- The oil head of a robot's counterbalance cylinder. It joins the barrel's rod end to two accumulators.
- Datum: barrel axis and the gland's seating face; depths counted back from it.
- Barrel: steel, 96 mm outside, 80 mm bore; its open end lies at depth 19 mm. It must be joined oil-tight and for good.
- Gland: spigot 101.84 mm, 15 mm long; ten M8 on a 119 mm circle.
- Accumulators: two, 175 mm across, M24 necks, lying back along the barrel, one above it and one below.
- Also an M12 gauge, an M12 fill valve and an M10 bleed valve, all reachable from one side.
- Pressure 120 to 183 bar, pulsing with every arm movement. Flow up to 1.27 l/s.
- Outdoor-like spray and scale on the outside.
- 600 a year.

It must be welded to the barrel and hold pulsing pressure, so it is cast steel. A sand casting gives the cross-bar and neck near to shape; milled from a block, most of the steel would be chips.

The barrel passes through a 96.2 mm bore and is welded at the back. From there forward the bore opens to 102 mm. This leaves a 3 mm jacket through which oil flows round the barrel's open end and back.

Two 14 mm galleries, drilled from the bar's ends and plugged, lead outward. Each takes half the flow at 4.1 m/s. They meet the M24 ports at 140 mm from the axis, where the accumulators clear the barrel by 4.5 mm.

The neck is 136 mm across. Beside a gland thread 9 mm of wall remains: 18.3 × 51 / 9 = 104 MPa. The ten M8 screws take 12.7 kN each.

Gauge and valves sit in a row on the bar's side, each on a milled spot face for its seal. Air gathers in the upper arm, so the bleed valve sits there, 155 mm above the barrel axis and close under the gallery's plug. On the lower arm it would leave the upper gallery, 116 mm high, full of air. The gauge sits 100 mm above the axis, which leaves 17 mm between its case and the bleed valve. The fill valve is on the lower arm, so that the oil drives the air up to the bleed valve. The cylinder is filled with the robot's arm leant right back, where the barrel lies level; in other poses the rod end is higher and would keep some air ahead of the galleries.

CAD program (build123d, mm):

```python
"""Manifold. The oil passes round the barrel's end, back through the jacket, and out along two galleries to the accumulators.

The origin lies on the barrel axis in the back face. z runs forward to the gland's seating face at 100; y points up on the robot.
"""

import math
from collections import namedtuple
from build123d import *

STOCK = 3  # left on cast faces that are milled


def facing(origin, axis, across=None):
    """A plane at origin whose normal is axis."""
    return Plane(origin, x_dir=across or ((0, 1, 0) if abs(axis[0]) > 0.9 else (1, 0, 0)), z_dir=axis)


def polar(radius, angle, centre=(0, 0)):
    return centre[0] + radius * math.cos(math.radians(angle)), centre[1] + radius * math.sin(math.radians(angle))


def ring(radius, count, first=0):
    return [polar(radius, first + 360 * k / count) for k in range(count)]


def box(u0, u1, v0, v1, *radius):
    """The corners of a rectangle."""
    return [(u0, v0, *radius), (u1, v0, *radius), (u1, v1, *radius), (u0, v1, *radius)]


Z = (0, 0, 1)
BACK = (-1, 0, 0)
DOWN = (0, 0, -1)
PITCH = {3: 0.5, 4: 0.7, 6: 1, 8: 1.25, 10: 1.5, 12: 1.75, 14: 2, 16: 2, 24: 3}
Hole = namedtuple("Hole", "on d depth thread flat reamed", defaults=(0, False, False))  # on: its mouth, facing out; thread: depth tapped
Bolts = namedtuple("Bolts", "on spots size length grip")  # on: the face under the heads
Seat = namedtuple("Seat", "on radius bore depth height", defaults=(0, 0, STOCK + 1))  # a machined face with a chamfered bore


def spot(on, u=0, v=0, height=0):
    return Plane(on.from_local_coords((u, v, height)), x_dir=on.x_dir, z_dir=on.z_dir)


def carried(bolts, on):
    """A part's bolts, in the frame of the part that it is screwed to."""
    return bolts._replace(on=Plane(on.location * bolts.on.location))


def thread(on, size, depth):
    return Hole(on, size, depth + 2 * PITCH[size], depth)


def tapped(bolts, through=0):
    depth = (through or bolts.length - bolts.grip) + 2 * PITCH[bolts.size]
    return [thread(spot(bolts.on, *s, -bolts.grip), bolts.size, depth) for s in bolts.spots]


def reaming(hole):
    return 0 if not hole.reamed else 0.2 if hole.d <= 13 else 0.5


def spot_face(on, d, depth):
    return Hole(on.offset(depth), d, depth, flat=True)


def level(z):
    return Plane.XY.offset(z)


EYE_R = 82
BARREL_D = 96
BARREL_FROM = 55
MANIFOLD_BAR = 52
MANIFOLD_L = 100
MANIFOLD_R = 70
NECK_R = 68
MANIFOLD_ARM = 182
MANIFOLD_W = 64
JACKET_D = 102
VESSEL_OFF = 140
GALLERY = 30
GLAND_T = 12
GLAND_BOLTS = Bolts(level(GLAND_T), ring(59.5, 10, 18), 8, 25, GLAND_T)
GAUGE_PORT, BLEED_PORT, VALVE_PORT = (facing((STOCK - MANIFOLD_W / 2, y, GALLERY), BACK) for y in (100, 155, -130))  # each on a spot face; air rises to the bleed port
GALLERY_ENDS = [facing((0, side * (MANIFOLD_ARM - STOCK), GALLERY), (0, side, 0)) for side in (1, -1)]
VESSEL_PORTS = [facing((0, side * VESSEL_OFF, 0), DOWN) for side in (1, -1)]


def outline(corners):
    """A closed wire through corners (u, v), or (u, v, radius) where they are rounded."""
    points, runs = [Vector(*c[:2]) for c in corners], []
    for k, (corner, p) in enumerate(zip(corners, points)):
        if len(corner) < 3:
            runs.append([p])
            continue
        a, b = (points[k - 1] - p).normalized(), (points[(k + 1) % len(points)] - p).normalized()
        half = math.acos(a.dot(b)) / 2
        leg, sag = corner[2] / math.tan(half), corner[2] / math.sin(half) - corner[2]
        runs.append([p + a * leg, p + (a + b).normalized() * sag, p + b * leg])
    edges = []
    for run, after in zip(runs, runs[1:] + runs[:1]):
        if len(run) == 3:
            edges.append(Edge.make_three_point_arc(*run))
        if (after[0] - run[-1]).length > 1e-6:
            edges.append(Edge.make_line(run[-1], after[0]))
    return Wire(edges)


def turned(profile, on=Plane.XY, mode=Mode.ADD):
    """Revolves a profile (radius, height) about the plane's normal."""
    return revolve(on * (Plane.XZ * Face(outline(profile))), Axis(on.origin, on.z_dir), mode=mode)


def post(on, radius, low, high, mode=Mode.ADD):
    return turned(box(0, radius, low, high), on, mode)


def machined(*seats, chamfer=1):
    for s in seats:
        r = s.bore / 2
        mouth = [(r + chamfer, 0), (r, -chamfer)] if chamfer else [(r, 0)]
        turned([(0, s.height), (s.radius, s.height), (s.radius, 0), *([*mouth, (r, -s.depth), (0, -s.depth)] if r else [(0, 0)])], s.on, Mode.SUBTRACT)


def drilled(holes):
    tools = []
    for h in holes:
        r = (h.d - PITCH[h.d] if h.thread else h.d - reaming(h)) / 2
        mouth = [(h.d / 2, 0.5), *([(h.d / 2, -h.thread), (r, -h.thread)] if h.thread else [(h.d / 2, -h.depth)] if h.reamed else [])]
        profile = [(0, 0.5), *mouth, (r, -h.depth), (0, -h.depth - (0 if h.flat else 0.6 * r))]
        tools.append(h.on * Solid.revolve(Plane.XZ * Face(outline(profile)), 360, Axis.Z))
    add(tools, mode=Mode.SUBTRACT)


EYE_SOCKET = Seat(Plane.YZ.offset(EYE_R), BARREL_D / 2 + 2, BARREL_D + 0.2, EYE_R - BARREL_FROM, 1)
MANIFOLD_OUTLINE = [corner for s in (1, -1) for corner in (
    (s * MANIFOLD_W / 2, -s * MANIFOLD_ARM, 8), (s * MANIFOLD_W / 2, -s * (MANIFOLD_R * 2 ** 0.5 - MANIFOLD_W / 2), 14),
    (s * MANIFOLD_R * 2 ** 0.5, 0, MANIFOLD_R),
    (s * MANIFOLD_W / 2, s * (MANIFOLD_R * 2 ** 0.5 - MANIFOLD_W / 2), 14), (s * MANIFOLD_W / 2, s * MANIFOLD_ARM, 8))]
JACKET = Seat(level(MANIFOLD_L), MANIFOLD_R, JACKET_D, 80)
MANIFOLD_HOLES = [*(Hole(on, 16, MANIFOLD_ARM - JACKET_D / 2 + 3, 16) for on in GALLERY_ENDS), *(Hole(on, 24, GALLERY + 2, 21) for on in VESSEL_PORTS),
                  *(Hole(on, size, MANIFOLD_W / 2 - STOCK, 16) for on, size in ((GAUGE_PORT, 12), (BLEED_PORT, 10), (VALVE_PORT, 12))),
                  *tapped(carried(GLAND_BOLTS, JACKET.on))]
PORT_FACES = [spot_face(on, 30, STOCK) for on in (GAUGE_PORT, BLEED_PORT, VALVE_PORT)]


def manifold_casting():
    with BuildPart() as manifold:
        bar = level(-STOCK) * Face(outline(MANIFOLD_OUTLINE))
        extrude(bar, MANIFOLD_BAR + STOCK, dir=Z, taper=1)
        turned([(0, MANIFOLD_BAR), (NECK_R + 0.5, MANIFOLD_BAR), (NECK_R - 0.5, MANIFOLD_L + STOCK), (0, MANIFOLD_L + STOCK)])
        post(Plane.XY, BARREL_D / 2 - STOCK, -STOCK, MANIFOLD_L + STOCK, Mode.SUBTRACT)
    return manifold.part


with BuildPart() as manifold:
    add(manifold_casting())
    post(Plane.XY, 2 * MANIFOLD_ARM, -STOCK, 0, Mode.SUBTRACT)
    post(Plane.XY, EYE_SOCKET.bore / 2, 0, MANIFOLD_L, Mode.SUBTRACT)
    machined(JACKET, *(Seat(on, MANIFOLD_W) for on in GALLERY_ENDS))
    drilled(PORT_FACES)
    drilled(MANIFOLD_HOLES[:2])
    drilled(MANIFOLD_HOLES[2:])

result = manifold.part
```
